A small wheeled robot has a steel frame, and its rear casters hang on a cross plate behind that frame. Two members reach back from the frame to carry the plate. Design one of them.

- It starts at the flat rear face of a steel cross member, 25 mm high. That face is the datum.
- A 2 mm deck lies on top of it, flush with the cross member's top. The caster plate is drawn up against its underside, flush with the cross member's bottom.
- Two M6 bolts pass down through deck and member into threads in the caster plate, 108.5 and 168.5 mm behind the datum.
- Worst load: 370 N upward, midway between the bolts.
- It should support the deck well past the bolts, but end within 245 mm of the datum, 5 mm short of the outer skin.
- Damp floors and occasional rain.
- Ten a year.

The member is a short cantilever, 25 mm high, that bolts must clamp without crushing. Square tube in S235, 25 x 25 x 1.5, matches the cross member's height and welds straight to it. The load gives 370 N × 138.5 mm = 51 Nm at the weld. With a section modulus of 990 mm³ that is 52 MPa, so a thicker wall is not needed.

The tube is sawn to 220 mm, which carries the deck 51 mm past the rear bolt and stays 25 mm inside the limit. Each bolt has a 6.6 mm hole through both walls. The upper wall is opened to 10.2 mm, so that a 10 mm sleeve can drop in and stand on the lower wall. The bolt then clamps deck, sleeve, lower wall and caster plate, and the thin upper wall is not squeezed. The holes are drilled in a jig before welding, and the tube is powder coated with the frame. The 10.2 mm holes are plugged for that: a coat of 0.06 to 0.1 mm would narrow them by 0.12 to 0.2 mm, and leave the sleeve little or no play.

CAD program (FreeCAD, mm):

```python
"""Tail tube. The datum face is at z = 0; z points back from it, and y up to the deck."""

import FreeCAD as App
import Part
from FreeCAD import Vector

AXLE_Y = -155
TUBE, TUBE_WALL, TUBE_R = 25, 1.5, 2.5
CROSS_PITCH = 295
CROSS_Y = ((AXLE_Y - CROSS_PITCH) / 2, (AXLE_Y + CROSS_PITCH) / 2)
TAIL_L = 220
TAIL_BOLTS = 60
TAIL_Y = CROSS_Y[1] + TUBE / 2
CASTER_Y = 221
CLEAR = {3: 3.4, 4: 4.5, 5: 5.5, 6: 6.6, 8: 9}  # ISO 273, medium
SLEEVE = {6: 10, 8: 12}
SLEEVE_PLAY = 0.2
BACK = Vector(0, 1, 0)


def holes(shape, d, depth, places, above=1.0):
    """Holes down from each place, begun that far above it."""
    for p in places:
        shape = shape.cut(Part.makeCylinder(d / 2, depth + above, p + BACK * above, BACK * -1))
    return shape


def about(size):
    return -size / 2, size / 2


def bar(size, radius, length):
    """Square bar along z, from 0, with its long edges rounded."""
    box = Part.makeBox(size, size, length, Vector(-size / 2, -size / 2, 0))
    return box.makeFillet(radius, [e for e in box.Edges if e.BoundBox.ZLength > length / 2])


def tube(size, wall, radius, length):
    """Square tube along z, from 0."""
    return bar(size, radius, length).cut(bar(size - 2 * wall, radius - wall, length))


def sleeved(shape, size, across, wall, places):
    """A bolt's holes across a tube; the near one takes its sleeve."""
    past = 1  # runs clear of the wall
    shape = holes(shape, CLEAR[size], across + past, places)
    return holes(shape, SLEEVE[size] + SLEEVE_PLAY, wall + past, places)


TAIL_HOLES_AT = [Vector(0, TUBE / 2, CASTER_Y - TAIL_Y + s) for s in about(TAIL_BOLTS)]

part = tube(TUBE, TUBE_WALL, TUBE_R, TAIL_L)
part = sleeved(part, 6, TUBE, TUBE_WALL, TAIL_HOLES_AT)

result = part.removeSplitter()
Part.show(result)
```
